Needed: the back of an instrument's electrical bay, 50 a year. Mains, data, air and solvent lines all pass through it. Coordinates are x from the middle and z from the bench, in mm.

- Posts with M4 threads at x ±256, z 45, 220 and 375. Room: x ±272, z 15 to 411.
- Mains inlet at (130, 70): body 28 × 48, two M3 screws 40 apart across.
- USB socket at (-190, 70): two M3 threads 28 apart, opening 13 × 12.
- 80 mm fan at (-150, 350), blowing in; holes on a 71.5 square. The air must leave low down, by an area larger than it enters.
- A welded hose duct, 40 wide and 80 high, at (200, 250), and a 40 mm exhaust tube at (195, 174) pass through without touching.
- M4 earth stud at (195, 110).
- Fingers must not reach live parts or the fan.

Everything here is a hole in a flat plate, so I laser-cut it from 2 mm 5052 aluminium and powder-coat it, with the earth point masked. The sheet is 534 × 394.4 mm, which covers the posts' threads and stays inside the room given.

I cut the fan's grille into the panel, so no separate guard is needed: nine upright slots 5 mm wide within a 76 mm circle, about 2,760 mm² open. The outlet is 18 slots of 60 × 4 mm, centred at (-40, 85), about 4,260 mm². Air crosses the bay from top to bottom, and no slot admits a finger.

Duct and exhaust tube are welded elsewhere, so their positions vary. Their openings leave 1 mm all round.

The inlet's M3 screws get clinch nuts, because plugging and unplugging loads them. The USB socket has threads of its own, so plain 3.4 mm holes do.

The part in CadQuery (millimetres):

```python
"""Rear panel. ."""

import math
import cadquery as cq

CLEAR = {3: 3.4, 4: 4.5, 5: 5.5, 6: 6.6}  # ISO 273 medium
CLINCH = {3: (4.2, 6.3, 1.5), 4: (5.4, 7.9, 2)}  # self-clinching nuts: hole, across, high
SMALL_CLINCH_HOLE = CLINCH[3][0]
THICK, THIN = 2, 1.5  # sheet; the inside radius of a bend equals the thickness
SIDES = (1, -1)
FOOT_H = 5
RAIL_T = 8
BASE_Z = FOOT_H + RAIL_T
POST_Z = BASE_Z + THICK
PANEL_X = 267
TRAY_Z = 411
REAR_TOP = TRAY_Z - 1
DUCT_AT = (200, 250)
DUCT_W = 40
DUCT_H = 80
EXHAUST_AT = (195, 174)
EXHAUST_D = 40
INLET_AT, INLET_CUT, INLET_SCREWS = (130, 70), (28, 48), 40  # IEC 60320 C14
USB_AT, USB_CUT, USB_SCREWS = (-190, 70), (13, 12), 28
FAN_AT = (-150, 350)
FAN_SCREWS = 71.5
VENT_AT, VENT_SLOT, VENT_COUNT, VENT_PITCH = (-40, 85), (60, 4), 18, 9
PANEL_EARTH_AT = (195, 110)


def square(side, x=0, y=0):
    return [(x + a * side / 2, y + b * side / 2) for a in SIDES for b in SIDES]


def rounded_plate(at, width, height, radius):
    """A sheet-thick plate with rounded corners, from y = 0 towards the back."""
    return (
        cq.Workplane("XZ")
        .center(*at)
        .rect(width, height)
        .extrude(-THICK)
        .edges("|Y")
        .fillet(radius)
    )


def rods(spots, d):
    return cq.Workplane("XZ").pushPoints(spots).circle(d / 2).extrude(-THICK)


REAR_SCREW_X, REAR_SCREW_Z = 256, (45, 220, 375)
REAR_SCREWS = [(s * REAR_SCREW_X, z) for s in SIDES for z in REAR_SCREW_Z]
INLET_SCREW_SPOTS = [(INLET_AT[0] + s * INLET_SCREWS / 2, INLET_AT[1]) for s in SIDES]
USB_SCREW_SPOTS = [(USB_AT[0] + s * USB_SCREWS / 2, USB_AT[1]) for s in SIDES]

vents = (
    cq.Workplane("XZ")
    .center(*VENT_AT)
    .rarray(VENT_PITCH, 1, VENT_COUNT, 1)
    .slot2D(*VENT_SLOT, 90)
    .extrude(-THICK)
)

panel = (
    rounded_plate((0, (POST_Z + REAR_TOP) / 2), 2 * PANEL_X, REAR_TOP - POST_Z - 0.6, 3)
    .cut(rounded_plate(INLET_AT, INLET_CUT[0] + 0.4, INLET_CUT[1] + 0.4, 1))
    .cut(rounded_plate(USB_AT, *USB_CUT, 1))
    .cut(vents)
)
for step in range(-4, 5):
    length = round(2 * math.sqrt(38 ** 2 - (8 * step) ** 2))
    panel = panel.cut(
        cq.Workplane("XZ")
        .center(FAN_AT[0] + 8 * step, FAN_AT[1])
        .slot2D(length, 5, 90)
        .extrude(-THICK)
    )

panel = (
    panel.cut(rods(REAR_SCREWS + square(FAN_SCREWS, *FAN_AT), CLEAR[4]))
    .cut(rods(INLET_SCREW_SPOTS, SMALL_CLINCH_HOLE))
    .cut(rods(USB_SCREW_SPOTS, CLEAR[3]))
    .cut(rounded_plate(DUCT_AT, DUCT_W + 2, DUCT_H + 2, 2 * THIN + 1))
    .cut(rods([EXHAUST_AT], EXHAUST_D + 2))
    .cut(rods([PANEL_EARTH_AT], 4))
)

result = panel
```
